A spray lance folds near its tip, and a sprung hook on top must hold it straight against the water. Please design the hook.

Origin: the fold's face on the water's axis; x forward, y up.
- Pivot: a 4 mm pin at (-66, 16), between cheeks 13.2 mm apart.
- Catch: the front half ends in a collar, 32 mm in diameter, centred on y = 3, with its front face at x = 30.
- Spring: 4 mm outside, at x = -77, pushing up from below. The body stops the tail after 6° of lift.
- Finger grip: sits under the hook from x = -57 to -1, its top at y = 19, with screws at x = -50 and -12.

At 180 bar the hook is pulled with 450 N, and that pull must not lift it. It should snap shut by itself, also if the fold isn't quite closed. Outdoors, wet, gritty. 100 a year.

To keep the pull from lifting the hook, its catch must lie about level with the pivot. So the barb's flat face spans y = 15 to 19, beside the pin's y = 16, and stands square to the pull, 0.1 mm ahead of the collar.

The bar itself has to pass over the collar, at y = 19 to 25. That offset bends it: 450 N x 6 mm, with the pull added, gives about 50 MPa across the grip's 2.5 mm holes. 7075-T6 carries this easily at 6 x 13 mm.

Below its flat, from y = 12 to 15, the barb's face steps forward by 0.5 mm to x = 30.6, and stands just as square to the pull. It therefore catches a fold that is still slightly open, and the spring drops it home once the fold is pressed shut. At 6° of lift the barb clears the collar by about 3 mm.

A ramp of 10° would catch such a fold too, but it wouldn't hold against the water. If the water is turned on while the barb is only half down, the pull lifts a ramp with 450 N x tan 10° = 79 N, and wet friction of about 0.1 resists with only 45 N: the hook jumps off and the lance's tip flies round. On the step the pull acts at most 4 mm below the pivot's line and 97 mm ahead of the pivot. It lifts the barb with no more than 450 N x 4 / 97 = 19 N, so the friction holds it.

A lug drops from the bar to the pivot, with 3.2 mm rounds for the cutter. The outline is milled from one side and the barb's face finished from below, as its two inner corners are sharp; hard anodising protects the barb from wear.

The model, in FreeCAD:

```python
"""Latch hook. Seen from the side, x forward. The lance's front half lifts the barb as the lance is opened out, and the spring drops it in front of the collar."""

import FreeCAD as App
import Part
from FreeCAD import Vector

HINGE_COLLAR = 32
COLLAR_RISE = 3
KNUCKLE_L = 30
HOOK_HALF = 6.5
HOOK_T = 6
HOOK_PIVOT = -66
HOOK_TAIL = -81
HOOK_LOW = COLLAR_RISE + HINGE_COLLAR / 2
HOOK_LINE, HOOK_PIN, HOOK_LUG = 16, 4, 4  # pivot and catch lie at one height, so the water's push doesn't lift the hook
BARB_IN, BARB_OUT, BARB_FLAT, BARB_STEP = KNUCKLE_L + 0.1, KNUCKLE_L + 6.5, 15, 0.5  # under its flat the barb has a square step, which holds a fold that is still slightly open
GRIP_SCREWS = (-50, -12)


def line(*points):
    return Part.makePolygon([Vector(x, y, 0) for x, y in points]).Edges


def quarter(x, y, r, start):
    """A quarter circle about (x, y), counterclockwise from the start angle."""
    return [Part.makeCircle(r, Vector(x, y, 0), Vector(0, 0, 1), start, start + 90)]


top, low = HOOK_LOW + HOOK_T, HOOK_LINE - HOOK_LUG
toe = BARB_IN + BARB_STEP
lug_r, root_r = HOOK_LUG - 0.5, 3.2
back, front = HOOK_PIVOT - HOOK_LUG, HOOK_PIVOT + HOOK_LUG

side = line((front + root_r, HOOK_LOW), (BARB_IN, HOOK_LOW), (BARB_IN, BARB_FLAT), (toe, BARB_FLAT), (toe, low), (BARB_OUT - 1, low), (BARB_OUT, low + 1), (BARB_OUT, HOOK_LOW + 1), (BARB_OUT - 4, top), (HOOK_TAIL + 3, top), (HOOK_TAIL, top - 3), (HOOK_TAIL, HOOK_LOW), (back - root_r, HOOK_LOW))
side += quarter(back - root_r, HOOK_LOW - root_r, root_r, 0)
side += line((back, HOOK_LOW - root_r), (back, low + lug_r))
side += quarter(back + lug_r, low + lug_r, lug_r, 180)
side += line((back + lug_r, low), (front - lug_r, low))
side += quarter(front - lug_r, low + lug_r, lug_r, 270)
side += line((front, low + lug_r), (front, HOOK_LOW - root_r))
side += quarter(front + root_r, HOOK_LOW - root_r, root_r, 90)

hook = Part.Face(Part.Wire(side)).extrude(Vector(0, 0, 2 * HOOK_HALF))
hook.translate(Vector(0, 0, -HOOK_HALF))
hook = hook.cut(Part.makeCylinder(HOOK_PIN / 2 + 0.015, 2 * HOOK_HALF + 2, Vector(HOOK_PIVOT, HOOK_LINE, -HOOK_HALF - 1)))
for x in GRIP_SCREWS:
    hook = hook.cut(Part.makeCylinder(2.5 / 2, HOOK_T + 2, Vector(x, HOOK_LOW - 1, 0), Vector(0, 1, 0)))

result = hook
Part.show(result)
```
